A tool grinder's workhead needs a hand-turned spindle that holds a chuck with a Morse 4 shank (31.267 mm at the mouth, taper 1:19.254). 500 a year.

From the nose face, rearward:
- 1 to 14.8: scale ring, bore 52 mm
- 15 to 121: housing, bored 42 mm between its bearings
- 16 to 23 and 113 to 120: ball bearings, bore 40 mm, preloaded by a collar threaded M39 x 1.5 behind the rear one
- 137 to 150: index disc, bore 32 mm, with a 5 mm key
- Behind the disc: its clamping nut, M30 x 1.5
- An M16 drawbolt passes through the tail to the shank, which ends at 102.5

Loads: 50 N sideways, 53 mm ahead of the nose. Freeing the taper pulls the tail nut with up to 18 kN. Chucks are changed often, in grinding dust.

The socket must resist wear and the journals must run true. I turn the spindle from 42CrMo4, leave stock for grinding and harden it to 50 HRC. Hardening warps it, so I then grind the journals, the front ring's shoulder and the disc's seat, and last the socket, with the spindle running on its journals. Left as turned, the socket would neither grip the shank along its length nor run true.

The bearing bore and the taper leave little metal between them: about 4.7 mm at the thinnest, just behind the front bearing. That is ample for 50 N.

The front journal is 40.01 mm, a press fit. The rear is 39.995 mm, so the collar can slide that inner ring forward to set the preload. Between them a 39.5 mm waist clears the housing and lets the rings pass. A 43.5 mm shoulder locates the front ring.

The seats get smaller toward the tail, so bearing, collar, disc and nut all go on from behind. The tail bore is 18 mm for the drawbolt. The section most loaded by freeing the taper is the 27.6 mm relief at the tail thread: 18,000/344 = 52 N/mm².

The part in OpenSCAD (millimetres):

```openscad
/* Work spindle. Hollow spindle with a Morse 4 socket, two journals, and a keyed seat for the index disc between two fine threads. z runs from nose to tail; its zero lies 71 mm behind the nose face. */

$fn = 96;
eps = 0.01;

LEAD_IN = 0.5;
BEARING_FIT = 0.01;
RING_PLAY = 0.16;
HEAD_ENDS = [-56, 50];
HEAD_BEARING = [40, 52, 7];
BEARING_SINK = 1;
RACE_SHOULDER_D = 43.5;
RUNNING_GAP = 0.5;
SPINDLE_NOSE = -71;
SPINDLE_FLANGE_D = 52;
SPINDLE_D = 39.5;
SPINDLE_END = 92;
COLLAR_THREAD = 39;
DISC_BORE = 32;
DISC_THREAD = 30;
TAIL_BORE = 18;
DISC_KEY_W = 5;
DISC_KEY_L = 10;
DISC_KEY_DEPTH = 3;
// Morse 4, DIN 228
MORSE_D = 31.267;
MORSE_TAPER = 1 / 19.254;
MORSE_L = 102.5;
SPINDLE_BORE = 25;
RELIEF_R = 0.5;
DISC_X = 66;
DISC_T = 13;

function drill_point(d) = d / 2 / tan(59);

// A turned groove whose floor has the diameter d.
module groove(d, zs, outward = 10, radius = 0) {
    translate([d / 2, zs[0]])
        offset(r = radius) offset(delta = -radius)
            square([outward, zs[1] - zs[0]]);
}

// A round-ended slot or key along x, and depth along z.
module slot(length, width, depth) {
    linear_extrude(depth)
        hull()
            for (side = [-1, 1])
                translate([side * (length - width) / 2, 0])
                    circle(d = width);
}

BEARING_FACES = [HEAD_ENDS[0] + BEARING_SINK, HEAD_ENDS[1] - BEARING_SINK];

function morse_radius(x) = (MORSE_D - (x - SPINDLE_NOSE) * MORSE_TAPER) / 2;

SPINDLE_FLANGE_END = HEAD_ENDS[0] - RUNNING_GAP;

// [diameter, end z] of each step, from the flange to the tail
SPINDLE_STEPS = [
    [RACE_SHOULDER_D, BEARING_FACES[0]],
    [HEAD_BEARING[0] + BEARING_FIT, BEARING_FACES[0] + HEAD_BEARING[2] + 1],
    [SPINDLE_D, BEARING_FACES[1] - HEAD_BEARING[2] - 1],
    [HEAD_BEARING[0] - BEARING_FIT / 2, BEARING_FACES[1] - RUNNING_GAP],
    [COLLAR_THREAD, DISC_X],
    [DISC_BORE - BEARING_FIT, DISC_X + DISC_T - RUNNING_GAP],
    [DISC_THREAD, SPINDLE_END]
];

// From the tail to the flange; each step that rises has a lead-in.
function spindle_profile() = [
    [DISC_THREAD / 2 - 1, SPINDLE_END],
    [DISC_THREAD / 2, SPINDLE_END - 1],
    for (i = [len(SPINDLE_STEPS) - 1 : -1 : 1])
        let (
            last = SPINDLE_STEPS[i][0],
            d = SPINDLE_STEPS[i - 1][0],
            z = SPINDLE_STEPS[i - 1][1],
            rise = (d - last) / 2,
            lead = min(rise, d == COLLAR_THREAD ? 1 : LEAD_IN)
        )
        each [
            [last / 2, z],
            if (lead < rise) [d / 2 - lead, z],
            [d / 2, z - abs(lead)]
        ],
    [RACE_SHOULDER_D / 2, SPINDLE_FLANGE_END]
];

module spindle_outline() {
    flange_r = (SPINDLE_FLANGE_D - RING_PLAY) / 2;
    polygon(concat(
        [[0, SPINDLE_END]],
        spindle_profile(),
        [
            [flange_r, SPINDLE_FLANGE_END],
            [flange_r, SPINDLE_NOSE + 1],
            [flange_r - 1, SPINDLE_NOSE],
            [0, SPINDLE_NOSE]
        ]
    ));
}

module spindle_bore() {
    start = SPINDLE_NOSE - eps;
    pilot_end = SPINDLE_NOSE + MORSE_L + 10;
    socket_end = SPINDLE_NOSE + MORSE_L + 5;

    translate([-eps, start])
        square([TAIL_BORE / 2 + eps, SPINDLE_END - SPINDLE_NOSE + 2 * eps]);

    // Socket pilot, with its drill point
    polygon([
        [-eps, start],
        [SPINDLE_BORE / 2, start],
        [SPINDLE_BORE / 2, pilot_end],
        [0, pilot_end + drill_point(SPINDLE_BORE)],
        [-eps, pilot_end]
    ]);

    // Morse socket
    polygon([
        [-eps, start],
        [morse_radius(start), start],
        [morse_radius(socket_end), socket_end],
        [-eps, socket_end]
    ]);
}

module spindle() {
    difference() {
        rotate_extrude()
            difference() {
                spindle_outline();
                // Thread reliefs at the nose ends of the threads for collar and disc nut
                for (i = [3, 5])
                    let (z = SPINDLE_STEPS[i][1])
                        groove(SPINDLE_STEPS[i + 1][0] - 2.4, [z, z + 3], radius = RELIEF_R);
                spindle_bore();
            }

        // Keyway of the index disc
        translate([DISC_BORE / 2 - DISC_KEY_DEPTH, 0, DISC_X + DISC_T / 2])
            rotate([0, 90, 0])
                slot(DISC_KEY_L, DISC_KEY_W, DISC_KEY_W);
    }
}

spindle();
```
